Two posts hold a solar panel above the figure in a toy boat. Please design the post; we need 4,000 a year.

Take the bench's top as datum. The post rakes aft 4°, passes through the bench and stands on a level seat in the floor, 16.75 mm below the datum. At the top, 100 mm up along the post, the panel is glued to its end and lies square to it. A crossbar just under the panel grips the post from inboard. Bench, floor and crossbar will be cut to suit your section.

The panel weighs 12 g. The real load is a child lifting the 97 g boat by it, which puts about 0.5 N sideways on each post's top. Sun, splashes, and a hand-made look.

A square stick gives flat glue faces in the bench and the crossbar, and it cannot turn in its seat. At 5 x 5 mm the bending stress at the bench is 0.5 x 100 / 20.8 = 2.4 MPa, far below what maple carries. The top moves about 0.3 mm, so stiffness is no worry either.

Maple is chosen because a thin stick with long straight edges gets knocked, and a hard, close-grained wood takes that better than a soft one. The stick is bought square with its edges eased to 0.8 mm, then sawn to about 117 mm. There is no other machining.

The two ends differ. The foot is cut at 4°, so that the raked post stands flat on the level floor. The top is cut square, so the panel takes its rake from the posts and needs no wedge.

The model, in build123d:

```python
"""Canopy post. The origin is level with the bench's top."""

from build123d import *

PLY = 2.5  # thickness of the floor
STICK = 5  # posts
CORNER_R = 0.8  # eased edges of the stick
HOUSING_DEPTH = PLY / 2  # seats in the floor
BENCH_TOP = 18
POST_LENGTH = 100  # over the bench
POST_FOOT = BENCH_TOP - PLY + HOUSING_DEPTH  # the posts go on through the bench into the floor
CANOPY_RAKE = 4

with BuildPart() as post:
    with BuildSketch(Plane.XY.offset(POST_LENGTH)):
        RectangleRounded(STICK, STICK, CORNER_R)
    extrude(amount=-(POST_LENGTH + POST_FOOT + STICK))
    split(bisect_by=Plane.XY.rotated((0, CANOPY_RAKE, 0)).offset(-POST_FOOT))

result = post.part
```
